Inside our misting tower an enclosed 24 V supply has to be held off the column's front wall. It weighs 340 g and measures 97 wide, 129 tall and 30 deep. Its only fixings are two M3 threads in its back, 6 mm deep, on the upright centre line at ±39 mm from its middle.

From that same middle, the wall offers four M4 studs at ±35 mm across and ±86 mm up and down. They stand 10 mm above weld collars that are 10 mm across and 1.2 mm high. Everything is fitted from the rear, so the stud nuts must be reachable with the supply already in place. The room is 180 mm wide and, from wall to rear cover, 98.8 mm deep. This bay is dry, though the air is slightly corrosive. Make 300 a year.

The supply can only be screwed from its back, yet the assembly goes in from the other side. A low hat solves this: the supply is screwed to the crown on the bench, then the feet go over the wall studs.

The crown is 150 mm long, so it reaches past the 129 mm supply. The feet reach 20 mm further and meet the studs 21.5 mm beyond the supply's ends, where a socket fits. The hat is 14 mm high, which leaves 12.5 mm behind the crown for the M3 heads. It is 100 mm wide, just over the supply.

The load is only 3.3 N, so 1.5 mm sheet is ample. With a 0.4 mm lock washer, an M3 × 6 screw enters the supply by 4.1 mm, inside its 6 mm limit. Galvanised DX51D, laser cut and folded four times, needs no further coating in a dry bay. Holes are 3.4 mm in the crown and 4.8 mm in the feet.

CAD program (build123d, mm):

```python
"""Supply bracket."""

from build123d import *

CLEAR = {3: 3.4, 4: 4.8, 6: 6.6, 8: 9, 10: 11, 12: 12.5}
THICK = 1.5
BEND_R = 1.5
SUPPLY_SCREWS = 78
SHELF, SHELF_FOOT, SHELF_STUDS = (100, 150, 14), 20, (70, 172)


def grid(dx, dy, nx=2, ny=2, centre=(0, 0)):
    return [(centre[0] + (i - (nx - 1) / 2) * dx, centre[1] + (j - (ny - 1) / 2) * dy) for i in range(nx) for j in range(ny)]


def folded(points, thickness, plane):
    """The section of bent sheet about its middle line."""
    with BuildSketch(plane) as section:
        with BuildLine():
            FilletPolyline(*points, radius=BEND_R + thickness / 2)
        trace(line_width=thickness)
    return section.sketch


def hat_section(width, height, foot):
    """A top hat whose crown's outer face is z = 0."""
    y, top, sole = (width - THICK) / 2, -THICK / 2, THICK / 2 - height
    return folded([(-width / 2 - foot, sole), (-y, sole), (-y, top), (y, top), (y, sole), (width / 2 + foot, sole)], THICK, Plane.YZ)


with BuildPart() as bracket:
    extrude(hat_section(SHELF[1], SHELF[2], SHELF_FOOT), SHELF[0] / 2, both=True)
    with GridLocations(0, SUPPLY_SCREWS, 1, 2):
        Hole(CLEAR[3] / 2)
    with Locations(*grid(*SHELF_STUDS)):
        Hole(CLEAR[4] / 2)

result = bracket.part
```
